A pool robot has a suction chamber between its hull's flat roof and a removable hood, and we need the seal between them. From the middle of the roof: the roof measures 352 x 214 mm with corners of about 23 mm, and its edge is rounded by 1.5 mm. The hood comes down with a level land 3 mm wide, whose outer edge is 350 x 214 mm with 32 mm corners. The land stops 3 mm above the roof when latched, and 2.75 mm under suction. The hood can sit 0.3 mm off lengthwise and 0.5 mm across. Blocks on one half of the roof reach out to x = 164 and y = ±95. The chamber runs 0.1 bar below the water outside. The hood comes off at every emptying. Quantity: 2,000 a year.

The pressure is low, but the hood is put back by hand many times, so the seal must be soft and forgiving of position. I cut a ring from 4 mm foam sheet and glue it to the roof. The hood squeezes it to 3 mm when latched and 2.75 mm under suction, which is 25 to 31%.

The ring is 352 x 214 mm outside and 9 mm wide. That is three times the land's width. The land turns its corners on a larger radius than the roof does, and the extra width keeps it on foam there, also when the hood sits off centre. The inner edge at x = ±167 and y = ±98 clears the blocks by 3 mm.

A steel-rule die cuts the ring in one piece, so there is no joint to leak.

The model, in build123d:

```python
"""Hood gasket. Closes the suction room between roof and hood"""

from build123d import *

UPPER_X, UPPER_Y, UPPER_R = 177, 108, 24
SEAL_W, SEAL_T = 9, 4  # foam between roof and hood, squeezed to 3 by the latches and to 2.75 by the suction
CUT = Mode.SUBTRACT

x, y, r = UPPER_X - 1, UPPER_Y - 1, UPPER_R - 1
with BuildPart() as ring:
    with BuildSketch():
        RectangleRounded(2 * x, 2 * y, r)
        RectangleRounded(2 * (x - SEAL_W), 2 * (y - SEAL_W), r - SEAL_W, mode=CUT)
    extrude(amount=SEAL_T)

result = ring.part
```
